A table top tips on this part, which itself turns on the column's post. Datum: the post's axis and this part's underside; the hinge side is −y.

- The post, 21.7 mm thick, reaches 11 above the underside and must not touch bottom.
- Four spindle tenons, 9.9 thick and 12 long, enter from below at x ±50, y ±41.
- The top lies on the upper face. Its battens have inner faces at x ±63, are 20 thick, and have 12 mm holes at y −53, 9 below the top's underside. The top swings 90 degrees about them and then stands at y −62.
- At y +62 a brass keeper, 42 x 15 x 2, sits flush with two 3 x 16 screws at x ±14. A bolt 10 wide and 6 high enters it by 4, centred 8 below the top.
- A lean puts 200 N on each batten hole and pulls the keeper up with 235 N.
- 300 a year.

To save separate pivots, the two pins are worked on the plate, with the mahogany's grain running through them. They are 11.7 mm thick; 200 N at 8.75 mm gives 11 MPa, and a 1 mm radius eases their roots. The tenon holes stop about 1 mm short of the pins' grain.

Small shoulders beside the pins stand 0.75 mm proud and keep the battens off the plate's sides. The top hinge edge is rounded to 10 mm, which clears the swinging top by up to 0.4 mm; a square corner would jam.

The plate is 16 mm thick. The post's socket is 12 deep, so the tip stays 1 mm clear and 4 mm of wood remains above. On the far edge a 2 mm recess takes the keeper, with a 14 x 8 mm pocket behind it for the bolt.

It is bored and routed flat, then stood on edge for the pins and the keeper.

CAD program (CadQuery, mm):

```python
"""Upper plate."""

import cadquery as cq

batten_gap = 126
plate_w, plate_t, plate_edge = 124, 16, 1
mouth_r = 1
pin_root = 1
spindle_pitch = (100, 82)
tenon_hole = 10
tenon_depth = 13
bore_d, play, socket_depth = 22, 0.3, 12  # the post runs in the lower plate and in a socket above
pivot_hole, pivot_drop, pin_l, ear_w, ear_gap = 12, 9, 16, 20, 0.25  # pins and their shoulders
hinge_r = 10  # rounder than the top's swing about the pins, so that the top clears this edge
pivot_y = pivot_drop - plate_w / 2
pivot_z = plate_t - pivot_drop
bolt_drop = 8
keeper_w = 42
keeper_t = 2
keeper_pitch = 28
keeper_gap, mortise_r, mortise = 0.3, 2.5, (14, 8, 6)
keeper_pilot = (2.1, 17)
LOW = (True, True, False)

# plate with ears, and the rounded hinge edge
ears = cq.Workplane("XY", origin=(0, (ear_w - plate_w) / 2, 0)).box(
    batten_gap - 2 * ear_gap, ear_w, plate_t, centered=LOW
)
plate = (
    cq.Workplane("XY")
    .box(plate_w, plate_w, plate_t, centered=LOW)
    .union(ears)
    .faces("<Y")
    .edges(">Z")
    .fillet(hinge_r)
)

# pivot pins
pins = (
    cq.Workplane("YZ", origin=(-batten_gap / 2 - pin_l, pivot_y, pivot_z))
    .circle((pivot_hole - play) / 2)
    .extrude(batten_gap + 2 * pin_l)
)
pin_roots = cq.selectors.BoxSelector(
    (-batten_gap / 2, pivot_y - 1, pivot_z - 1),
    (batten_gap / 2, pivot_y + 1, pivot_z + 1),
)
plate = (
    plate.union(pins)
    .edges("%CIRCLE")
    .edges(pin_roots)
    .fillet(pin_root)
    .faces("<X or >X")
    .edges()
    .fillet(plate_edge)
)

# post socket and tenon holes
socket = cq.Workplane("XY").circle(bore_d / 2).extrude(socket_depth)
tenons = (
    cq.Workplane("XY")
    .rarray(*spindle_pitch, 2, 2)
    .circle(tenon_hole / 2)
    .extrude(tenon_depth)
)
plate = plate.cut(socket).cut(tenons).faces("<Z").edges("%CIRCLE").fillet(mouth_r)

# keeper recess, bolt mortise and screw pilots
recess = cq.Workplane("XY", origin=(0, plate_w / 2, 0)).box(
    keeper_w + 2 * keeper_gap, 2 * keeper_t, plate_t, centered=LOW
)
bolt_mortise = (
    cq.Workplane("XZ", origin=(0, plate_w / 2, plate_t - bolt_drop))
    .rect(*mortise[:2])
    .extrude(mortise[2])
    .edges("|Y")
    .fillet(mortise_r)
)
pilots = (
    cq.Workplane("XZ", origin=(0, plate_w / 2, plate_t / 2))
    .pushPoints([(s * keeper_pitch / 2, 0) for s in (-1, 1)])
    .circle(keeper_pilot[0] / 2)
    .extrude(keeper_pilot[1])
)

result = plate.cut(recess).cut(bolt_mortise).cut(pilots)
```
